- Keeps the patient's calf off the bare metal bar just below an exoskeleton's knee.
- Datum: knee axis, measured down the bar; heights count from the bar's face toward the leg.
- Bar: flat, 35 mm wide.
- Above: a plastic collar that ends at 73 mm. Its lip, at 53 to 55 mm, stands 9 mm high.
- Below: a sliding plate, whose edge comes up to 100 mm at the shortest leg setting.
- Three screw heads, 5.5 mm across and 2.4 mm high, stand on the bar, centred at 88 and 92 mm.
- Light contact, sweat and wiping.
- Needed: 60 a year.

Height decides whether this pad does its job. The collar's lip stands 9 mm proud just above it, so the foam is 10 mm thick and the calf meets it first. The same thickness buries the 2.4 mm screw heads with more than 7 mm to spare. The foam simply gives way over them, so it needs no pockets.

Along the bar it runs from 74 to 99 mm. That leaves 1 mm to the collar, and 1 mm to the sliding plate when the leg is set shortest, so a change of length can't scrape it off.

It is as wide as the bar, 35 mm, to cover both metal edges. Corners of 6 mm radius are less likely to peel. It is cut from foam sheet and bonded on.

The part in FreeCAD (millimetres):

```python
"""Bar pad.

Y = 0 is the knee axis and Y runs up the bar, so places below the knee are negative.
Z = 0 is the face toward the leg; the face at Z = 10 is bonded to the bar.
"""

import FreeCAD as App
import Part
from FreeCAD import Vector

BAR_PAD_T = 10
BAR_W = 35
BAR_PAD_SPAN = (-99, -74)


def oblong(x0, x1, y0, y1, z0, z1, radius=0):
    box = Part.makeBox(x1 - x0, y1 - y0, z1 - z0, Vector(x0, y0, z0))
    if radius:
        upright = [e for e in box.Edges if e.BoundBox.ZLength > (z1 - z0) / 2]
        box = box.makeFillet(radius, upright)
    return box


result = oblong(-BAR_W / 2, BAR_W / 2, *BAR_PAD_SPAN, 0, BAR_PAD_T, radius=6)
Part.show(result)
```
